Please design the driven finger's front half for a gripper that holds 65 mm bottles of 0.5 kg. Datum: its pivot, on the servo horn's face; distances go down, and outwards from the other finger.

The horn is 21 across with M2 threads on a 16 circle; it gives 1.2 N m for long and 2.5 at stall. The space in front of it is 12.5 deep. The other finger pivots 27 away and is turned by this one, the opposite way, through about 20 degrees. Its teeth are module 2.25, twelve to the full circle, 25 degrees pressure angle, 0.3 backlash. With both fingers as measured here, a gap between its teeth faces this pivot.

A 9 deep rear shell closes the finger from 31 down. Its three holes for 2.2 mm tapping screws lie at 20.5 out and 57 down, 11 and 106, 37.5 and 146. A 20 wide rubber pad is glued to the inner side from 60 down; this side is straight from 3 out at 100 down to 11.5 out at 190 down, the tip. Two a year, left white.

The finger is lever, gear and shell at once, so I sinter it whole in white PA12.

It is 12.2 deep, which leaves 0.3 in the space given. Round the pivot it stays solid. Three teeth face the other finger; at 30 degrees apart they cover the 20 degree swing. Round a bottle half the stall torque passes through them, but all of it if only the other finger is blocked: 2.5 N m / 13.5 mm = 185 N on a tooth 12.2 wide, or about 32 MPa at its root if the force acts at the tip. Sintered PA12 breaks at about 45 MPa, so the teeth bear a short stall.

Four M2 screws fix it to the horn. Their heads sit 5.5 above the horn's face, sunk into the solid hub.

Further down the load is only the bending from the grip, so the finger becomes a shell with 1.5 walls, open to the rear. Three 7.5 posts take the screws into the rear shell, with heads sunk to 3 from the joint. The outer edge is rounded 2.5, as people will touch it. Together the halves are 21.2 deep, and between the roundings 16.2 of flat face is left to glue the 20 mm pad to.

The part in CadQuery (millimetres):

```python
"""White finger."""

import math
import cadquery as cq

CLEAR = {2: 2.4, 2.2: 2.5, 2.5: 2.9, 2.9: 3.3, 3: 3.4, 4: 4.5}  # clearance holes
SMALL = dict(ring=16, screws=4)
MODULE, TEETH, PRESSURE_ANGLE, BACKLASH = 2.25, 12, 25, 0.3
PIVOT_X = MODULE * TEETH / 2
FINGER_T = 12.2
FINGER_WALL = 1.5
FINGER_EDGE = 2.5
FINGER_ROOT = -31
FINGER_INSIDE = (3, -100), (11.5, -190)
FINGER = [(-10, -3, 0), (-9, -26, 100), (-4.5, -60, 200), (*FINGER_INSIDE[0], 100), (*FINGER_INSIDE[1], 15), (53.5, -190, 20), (49.5, -108, 250), (37, -55, 150), (21.5, -19, 60), (9, 3, 0)]
FINGER_SCREWS = [(20.5, -57), (11, -106), (37.5, -146)]
HORN_SEAT, FINGER_SEAT = 5.5, 3


def polar(r, angle):
    return r * math.cos(math.radians(angle)), r * math.sin(math.radians(angle))


def ring_of(d, count=4, first=45):
    return [polar(d / 2, first + k * 360 / count) for k in range(count)]


def rods(d, length, points, z=0):
    """Cylinders that start at the points at height z and run up."""
    return cq.Workplane(origin=(0, 0, z)).pushPoints(points).circle(d / 2).extrude(length)


def rounded(points):
    """A polygon through (x, y, corner radius)."""
    corners = [cq.Vector(x, y, 0) for x, y, _ in points]
    face = cq.Face.makeFromWires(cq.Wire.makePolygon(corners, close=True))
    for corner, (_, _, r) in zip(corners, points):
        if r:
            vertex = min(face.Vertices(), key=lambda v: (v.Center() - corner).Length)
            face = face.fillet2D(r, [vertex])
    return face.outerWire()


def horn_holes(servo):
    return ring_of(servo["ring"], servo["screws"])


def tooth():
    """One involute tooth on +x, with parallel flanks from its base circle to below its root."""
    base, tip, root = PIVOT_X * math.cos(math.radians(PRESSURE_ANGLE)), PIVOT_X + MODULE, PIVOT_X - 1.5 * MODULE
    involute = lambda r: math.tan(math.acos(base / r)) - math.acos(base / r)
    half = lambda r: math.degrees((math.pi * MODULE - BACKLASH) / (4 * PIVOT_X) + involute(PIVOT_X) - involute(r))
    foot = polar(base, half(base))[1]
    return (
        cq.Workplane()
        .moveTo(root, -foot)
        .lineTo(*polar(base, -half(base)))
        .threePointArc(polar(PIVOT_X, -half(PIVOT_X)), polar(tip, -half(tip)))
        .lineTo(*polar(tip, half(tip)))
        .threePointArc(polar(PIVOT_X, half(PIVOT_X)), polar(base, half(base)))
        .lineTo(root, foot)
        .close()
        .extrude(FINGER_T)
    )


def finger_outline(side):
    outline = rounded([(side * x, y, r) for x, y, r in FINGER[::side]])
    return cq.Workplane(obj=outline).toPending()


def finger_half(side, deep):
    """One shell of a finger, from z = 0 to deep, with its rounded edge, its room and the posts for three screws."""
    screws = [(side * x, y) for x, y in FINGER_SCREWS]
    room = (
        finger_outline(side)
        .offset2D(-FINGER_WALL)
        .extrude(deep - FINGER_WALL)
        .intersect(
            cq.Workplane(origin=(0, FINGER_ROOT - FINGER_WALL - 300, 0))
            .box(200, 300, deep, centered=(True, False, False))
        )
    )
    return (
        finger_outline(side)
        .extrude(deep)
        .faces(">Z")
        .edges("not >Y")
        .fillet(FINGER_EDGE)
        .cut(room)
        .union(rods(7.5, deep - FINGER_WALL / 2, screws))
    )


def finger(side, count):
    """The front shell with its hub and a sector of teeth that faces the other finger."""
    screws = [(side * x, y) for x, y in FINGER_SCREWS]
    hub = cq.Workplane().circle(PIVOT_X - 1.25 * MODULE).extrude(FINGER_T)
    for k in range(count):
        angle = 90 + side * 90 + (k - (count - 1) / 2) * 360 / TEETH
        hub = hub.union(tooth().rotate((0, 0, 0), (0, 0, 1), angle))
    return (
        finger_half(side, FINGER_T)
        .union(hub)
        .cut(rods(CLEAR[2.2], FINGER_SEAT, screws))
        .cut(rods(4.6, FINGER_T, screws, FINGER_SEAT))
    )


driven = (
    finger(-1, 3)
    .union(rods(6.5, FINGER_T, horn_holes(SMALL)))
    .cut(rods(CLEAR[2], HORN_SEAT, horn_holes(SMALL)))
    .cut(rods(4.3, FINGER_T, horn_holes(SMALL), HORN_SEAT))
)

result = driven
```
